- The tail of a survey drone slides onto two booms and comes off for transport. This piece locks one of the two joints.
- Datum: the tail tube's front end; distances run aft.
- Tail tube: carbon, 20 mm outside, 18 mm bore. Its top has a slit 2 mm wide and 42 mm long from the front end.
- Inside it is a fixed aluminium spigot, 17.9 mm across and 80 mm long, which takes the bending.
- The lock must squeeze the tube onto the spigot without play, and hold about 20 N along the tube.
- It stands in the airstream, so it should be small and smooth.
- Worked with one hexagon key, in the field, at every outing. Rain and dust.
- Two an aircraft, 80 a year.

The spigot carries the bending, so the lock only has to close the slit tube and grip it. A slit collar does this with no hole in the carbon and no loose wedge.

I turn it from 6061 bar, since bore and outside are round, then mill the slit and screw seats. It is 31 mm across and 34 mm long, so all of it lies over the tube's 42 mm slit.

The bore is 20.1 mm. Taking up that 0.1 mm and the spigot's 0.1 mm shortens the circumference by about 0.2 x π = 0.6 mm, and the collar's 2 mm slit leaves ample travel.

Two M3 screws, 9 and 25 mm from the end, spread the grip along the length. They cross the slit 12.4 mm from the axis, just clear of the bore. Their heads sit on 6 mm spot faces and stand less than 2 mm proud of the collar. Both ends taper over 3 mm for the airflow.

The model, in CadQuery:

```python
"""Tail collar. A slit collar that clamps the tail tube's slit end on the spigot.

z runs aft from the tube's front end, and -x is up.
"""

import cadquery as cq

BOOM_TUBE = (20, 17)
TUBE_FIT = 0.1  # sliding fit on the tube, on the diameter
COLLAR_D, COLLAR_LENGTH, COLLAR_SCREWS = 31, 34, (9, 25)
COLLAR_SCREW_H = 12.4
COLLAR_SPOT = (6, 5)
COLLAR_SLIT = 2
PIN_HOLE = 3.2  # close clearance for an M3 pinch screw


def barrel(d, start, end):
    """Cylinders along y on the axes of the two pinch screws, across the top of the collar."""
    return (
        cq.Workplane("ZX", origin=(0, start, 0))
        .pushPoints([(z, -COLLAR_SCREW_H) for z in COLLAR_SCREWS])
        .circle(d / 2)
        .extrude(end - start)
    )


def turned(profile):
    """A piece revolved about z from (diameter, z) corners."""
    return (
        cq.Workplane("XZ")
        .polyline([(d / 2, z) for d, z in profile])
        .close()
        .revolve(360, (0, 0, 0), (0, 1, 0))
    )


def tail_collar_profile():
    bore, d, length = BOOM_TUBE[0] + TUBE_FIT, COLLAR_D, COLLAR_LENGTH
    return [(bore, 0.5), (bore + 1, 0), (d - 5, 0), (d, 3), (d, length - 3), (d - 5, length), (bore + 1, length), (bore, length - 0.5)]


slit = (
    cq.Workplane("XY", origin=(-COLLAR_D, 0, 0))
    .box(COLLAR_D, COLLAR_SLIT, COLLAR_LENGTH, centered=(False, True, False))
)

result = (
    turned(tail_collar_profile())
    .cut(slit)
    .cut(barrel(COLLAR_SPOT[0], COLLAR_SPOT[1], COLLAR_SPOT[1] + COLLAR_D))
    .cut(barrel(PIN_HOLE, 0, COLLAR_SPOT[1]))
    .cut(barrel(3, COLLAR_SPOT[1] - COLLAR_D, 0))  # M3
)
```
